A low robot has an open slot across each end through which a laser scanner looks out, and this part is the slot's floor. Dimensions run from the centre line and from the body's end face inward.

The body is 576 mm wide with 63 mm corner radii, and the slot's rear wall is 164 mm in. The scanner body, 100 mm wide, stands from 16 to 130 mm in and comes up through the floor. M6 posts support the part from below at (±252, 147) and (±148, 62). It carries two small light sensors at (±205, 136), each with a cable and, 6 mm further in, two M3 screws 25 mm apart, and at one end of the robot an aerial with an M10 stud at (95, 138). It must come out with the scanner and the slot's roof in place. Its outer edge is at shin height, where people walk. 50 a year.

People will knock their shins on this edge, so it gets an 11 mm bevel with 5 mm rounded edges, carried round both corners. A brake can't fold that in sheet, and a pressing would need a die. I rout it from 15.9 mm aluminium 6061 and paint it; the plate is thick enough for the bevel and for blind M3 threads 8 mm deep under the sensors.

The scanner's well is 102 mm wide and open at the back. With its four countersunk screws out, the ledge lifts a little, for the aerial's stud, and slides outward past the standing scanner. In front of the scanner a 15 mm bar remains and holds the two halves together.

The rear edge stops 0.8 mm short of the slot's wall, and at each side a small horn carries the bevel round the wall's corner. There are 9 mm holes for the sensor cables. Both ledges get the aerial's 10.2 mm hole, so there is one drawing for both ends.

The part in CadQuery (millimetres):

```python
"""Ledge. The floor of a scanner slot. The scanner's well is open at the back, so that the ledge slides out.
The origin lies in the middle of the body, 428 mm in from its end face, level with the ledge's underside; the end faces -y."""

import cadquery as cq

T_SHELL = 1.9
T_LEDGE = 15.88
CLEAR = {3: 3.4, 4: 4.5, 5: 5.5, 6: 6.6, 8: 9}  # clearance holes, ISO 273 medium
PITCH = {3: 0.5, 4: 0.7, 5: 0.8, 6: 1, 8: 1.25, 10: 1.5}
RUN_OUT, POINT, SUNK_HEAD = 2, 0.3, 2.24  # pitches drilled past a thread; a drill's point and a countersink, in diameters
BODY_W, BODY_L, CORNER_R = 576, 856, 63
BULKHEAD_Y = 262
PILLAR_Y = BULKHEAD_Y + T_SHELL
PILLAR_R = 10
LEDGE_GAP = 0.8
LEDGE_HORN = 4  # the bevel runs on this far past the face of the slot's wall, round its corner
BEVEL, BEVEL_R = 11, 5
WELL_W, WELL_Y, WELL_R = 102, -413, 3.5
LEDGE_POSTS = [(-252, -281), (252, -281), (-148, -366), (148, -366)]
EYE_AT = (205, -292)
EYE_PITCH = 25
EYE_THREAD = 8
EYE_WIRE = 9
AERIAL_AT = (95, -290)
AERIAL_HOLE = 10.2


def pair(x, y):
    return [(-x, y), (x, y)]


def rounded(x0, x1, y0, y1, r):
    """A block as thick as the ledge between two x and two y, with round corners."""
    return (
        cq.Workplane("XY")
        .center((x0 + x1) / 2, (y0 + y1) / 2)
        .rect(x1 - x0, y1 - y0)
        .extrude(T_LEDGE)
        .edges("|Z")
        .fillet(r)
    )


def drill(d, depth):
    """A blind hole with the point of its tap drill; its mouth at the origin, with z pointing out."""
    core = d - PITCH[d]
    end = depth + RUN_OUT * PITCH[d]
    return (
        cq.Workplane("XZ")
        .polyline([
            (0, 0),
            (d / 2, 0),
            (d / 2, -depth),
            (core / 2, -depth),
            (core / 2, -end),
            (0, -end - POINT * core),
        ])
        .close()
        .revolve(360, (0, 0, 0), (0, 1, 0))
    )


def bevelled(part, top):
    """The soft-edged bevel round the ledge's top."""
    return (
        part.faces(">Z")
        .edges()
        .chamfer(BEVEL)
        .edges()
        .filter(lambda e: any(abs(e.Center().z - z) < 1e-3 for z in (top, top - BEVEL)))
        .fillet(BEVEL_R)
    )


def eye_screws():
    return [(x + dx, y + 6) for x, y in pair(*EYE_AT) for dx in (-EYE_PITCH / 2, EYE_PITCH / 2)]


ledge = bevelled(rounded(-BODY_W / 2, BODY_W / 2, -BODY_L / 2, BODY_L / 2, CORNER_R), T_LEDGE)

# the end of the body only, clear of the slot's wall and the well
beyond = (
    cq.Workplane("XY")
    .box(BODY_W + 2, BODY_L, T_LEDGE, centered=(True, False, False))
    .translate((0, LEDGE_HORN - PILLAR_Y, 0))
)
gap_x, gap_y = BODY_W / 2 + LEDGE_GAP, PILLAR_Y + LEDGE_GAP
ledge = (
    ledge.cut(beyond)
    .cut(rounded(-gap_x, gap_x, -gap_y, gap_y, PILLAR_R + T_SHELL + LEDGE_GAP))
    .cut(rounded(-WELL_W / 2, WELL_W / 2, WELL_Y, 0, WELL_R))
)

# holes for the eyes' wires, the aerial and ISO 10642 screws
ledge = (
    ledge.faces(">Z")
    .workplane(origin=(0, 0, T_LEDGE))
    .pushPoints(pair(*EYE_AT))
    .hole(EYE_WIRE)
    .pushPoints([AERIAL_AT])
    .hole(AERIAL_HOLE)
    .pushPoints(LEDGE_POSTS)
    .cskHole(CLEAR[6], SUNK_HEAD * 6, 90)
)
for x, y in eye_screws():
    ledge = ledge.cut(drill(3, EYE_THREAD).translate((x, y, T_LEDGE)))

result = ledge
```
